This is the last gear and output shaft of a 2.45 N m servo. Datum: the inner end face, z toward the horn.

1. Driver: hardened pinion, 11 teeth, module 0.5, 20 degrees, shift +0.4, at 10.75 mm centres, reaching from z = 2.45 to 6.55. Reduction 32:11, tooth force 306 N.
2. Inner bearing: 5 × 11 × 3, on a fixed spigot, z = 0 to 3; the gear rides on its outer ring. 235 N.
3. Outer bearing: 6 × 10 × 2.5, z = 9.15 to 11.65; its bore takes the shaft. 119 N. A 6 × 0.8 O-ring follows, up to z = 12.65.
4. Another wheel passes 3.35 mm from the axis, z = 6.55 to 8.75.
5. Horn: standard 25-tooth spline, 5.9 mm, from z = 13.65, with an M3 × 6 screw.
6. Sensor: a blade 1.64 mm thick on a 3 mm shaft, z = 3 to 4.6, turned without play.
7. 100,000 a year.

Gear teeth, spline, sensor slot and bearing recess on one axis would take many cutting steps. At 100,000 a year, metal injection moulding forms them together in 16MnCr5. Only the thread is tapped and the two bearing seats ground. The wheel is case-hardened for its 306 N before the seats are ground.

The inner bearing sits in a 10.99 mm recess, 0.7 mm of it within the toothed width and 2.3 mm in a hub behind the teeth, so it adds 2.3 mm of length instead of 3. The recess and an annular hollow in the other face leave a web of 1.6 to 1.9 mm, not far from the rim's 1.4 mm, which helps even shrinkage.

The 32 teeth are 3.8 mm wide, with R0.2 root fillets. The shaft's shoulder is 6.4 mm across and clears the passing wheel by 0.15 mm.

At the spline's root, 5.25 mm across round the M3 hole, stall torque gives 2,450 × 2.63 / 66.6 = 97 MPa in shear.

The slot is 1.6 mm wide, 0.04 mm less than the blade, so the sensor has no play.

The model, in CadQuery:

```python
"""Output gear. Wheel, bearing seats and spline in one piece"""

import math
import cadquery as cq


class Gear:
    """Involute spur teeth."""

    def __init__(self, module, teeth, shift=0, addendum=1, pressure=20, backlash=0.02):
        self.module = module
        self.teeth = teeth
        self.shift = shift
        self.addendum = addendum
        self.pressure = pressure
        self.backlash = backlash

    @property
    def pitch_r(self):
        return self.module * self.teeth / 2

    @property
    def tip_r(self):
        return self.pitch_r + self.module * (self.addendum + self.shift)

    @property
    def root_r(self):
        return self.pitch_r - self.module * (1.25 - self.shift)


LEAD_IN = 0.2
OUTPUT_WHEEL = Gear(0.5, 32, -0.4, backlash=0.03)
OUTPUT_ROOT_R = 0.2  # root fillet of the moulded teeth
SPLINE = Gear(0.22, 25, pressure=30)  # standard 25T servo spline, 5.9 mm
OUTPUT_W = 3.8
INNER_BEARING, OUTER_BEARING = (5, 11, 3), (6, 10, 2.5)  # 618/5 and MR106: bore, outside, width
RECESS_D = INNER_BEARING[1] - 0.01
SHAFT_D = OUTER_BEARING[0] - 0.01
SHOULDER_D, SHOULDER_L, SEAT_L, SPLINE_D, SPLINE_ROOT_D, SPLINE_L = 6.4, 3.05, 4.5, 5.9, 5.25, 4
HUB_D = 13.6
HUB_L = 2.3
RELIEF_D = 8.8
RELIEF_H = 0.3
CORING_D, CORING_DEPTH, CORING_R = 11.6, 1.2, 0.5
SLOT_W, SLOT_L, SLOT_DEPTH = 1.6, 5, 1.6
OUTPUT_TAP, OUTPUT_TAP_L, OUTPUT_DRILL, OUTPUT_DRILL_L = 3, 6, 2.5, 7.5
OUTPUT_L = HUB_L + OUTPUT_W + SHOULDER_L + SEAT_L + SPLINE_L
DISC_EDGE = 0.3


def level(z):
    return cq.Workplane("XY", origin=(0, 0, z))


def toothed(gear, tip_r=None, root_r=None):
    """The outline of a gear, with a tooth on +x."""
    tip_r, root_r = tip_r or gear.tip_r, root_r or gear.root_r
    pressure = math.radians(gear.pressure)
    base_r = gear.pitch_r * math.cos(pressure)
    thick = gear.module * (math.pi / 2 + 2 * gear.shift * math.tan(pressure)) - gear.backlash

    def half_angle(r):
        roll = math.acos(min(base_r / r, 1))
        return thick / (2 * gear.pitch_r) + math.tan(pressure) - pressure - math.tan(roll) + roll

    def at(r, angle):
        return cq.Vector(r * math.cos(angle), r * math.sin(angle), 0)

    pitch, flank, edges = 2 * math.pi / gear.teeth, (root_r, (root_r + tip_r) / 2, tip_r), []
    for middle in (k * pitch for k in range(gear.teeth)):
        rise = [at(r, middle - half_angle(r)) for r in flank]
        fall = [at(r, middle + half_angle(r)) for r in reversed(flank)]
        crest = [rise[-1], at(tip_r, middle), fall[0]]
        gap = [fall[-1], at(root_r, middle + pitch / 2), at(root_r, middle + pitch - half_angle(root_r))]
        edges += [cq.Edge.makeThreePointArc(*points) for points in (rise, crest, fall, gap)]
    return cq.Face.makeFromWires(cq.Wire.assembleEdges(edges))


def toothed_solid(outline, z, length):
    solid = cq.Solid.extrudeLinear(outline, cq.Vector(0, 0, length))
    return cq.Workplane(obj=solid).translate((0, 0, z))


recess_h = INNER_BEARING[2]
face, spline = HUB_L + OUTPUT_W, OUTPUT_L - SPLINE_L

wheel = toothed(OUTPUT_WHEEL)
roots = [v for v in wheel.Vertices() if math.hypot(v.X, v.Y) < OUTPUT_WHEEL.pitch_r]
wheel = wheel.fillet2D(OUTPUT_ROOT_R, roots)

gear = (
    level(0)
    .circle(HUB_D / 2)
    .extrude(HUB_L)
    .union(toothed_solid(wheel, HUB_L, OUTPUT_W))
    # cored between rim and shaft, with round corners
    .cut(level(face - CORING_DEPTH).circle(CORING_D / 2).extrude(CORING_DEPTH))
    .union(level(0).circle(SHOULDER_D / 2).extrude(face + SHOULDER_L))
    .edges("%CIRCLE")
    .filter(lambda e: abs(e.Center().z - (face - CORING_DEPTH)) < 0.01)
    .fillet(CORING_R)
)

# seat for bearing MR106, track of the O-ring
gear = gear.union(level(0).circle(SHAFT_D / 2).extrude(spline))
gear = gear.union(toothed_solid(toothed(SPLINE, SPLINE_D / 2, SPLINE_ROOT_D / 2), spline, SPLINE_L))

# lead-in of the spline
gear = gear.cut(
    cq.Workplane("XZ")
    .polyline(
        [
            (SPLINE_D / 2 - DISC_EDGE, OUTPUT_L),
            (SPLINE_D / 2 + DISC_EDGE, OUTPUT_L - 2 * DISC_EDGE),
            (SPLINE_D / 2 + DISC_EDGE, OUTPUT_L),
        ]
    )
    .close()
    .revolve(360, (0, 0, 0), (0, 1, 0))
)

# seat for bearing 618/5
gear = (
    gear.cut(level(0).circle(RECESS_D / 2).extrude(recess_h))
    .faces("<Z")
    .edges(cq.selectors.RadiusNthSelector(0))
    .chamfer(LEAD_IN)
    .cut(level(0).circle(RELIEF_D / 2).extrude(recess_h + RELIEF_H))
)

# drives the potentiometer
slot_z = recess_h + RELIEF_H
gear = (
    gear.cut(level(slot_z).slot2D(SLOT_L, SLOT_W).extrude(SLOT_DEPTH))
    .edges(
        cq.selectors.BoxSelector(
            (-SLOT_L / 2 - 0.1, -SLOT_W / 2 - 0.1, slot_z - 0.1),
            (SLOT_L / 2 + 0.1, SLOT_W / 2 + 0.1, slot_z + 0.1),
            boundingbox=True,
        )
    )
    .chamfer(LEAD_IN)
)

result = (
    gear.faces(">Z")
    .workplane(origin=(0, 0, OUTPUT_L))
    .hole(OUTPUT_TAP, OUTPUT_TAP_L)
    .faces(">Z")
    .workplane(origin=(0, 0, OUTPUT_L))
    .hole(OUTPUT_DRILL, OUTPUT_DRILL_L)
)
```
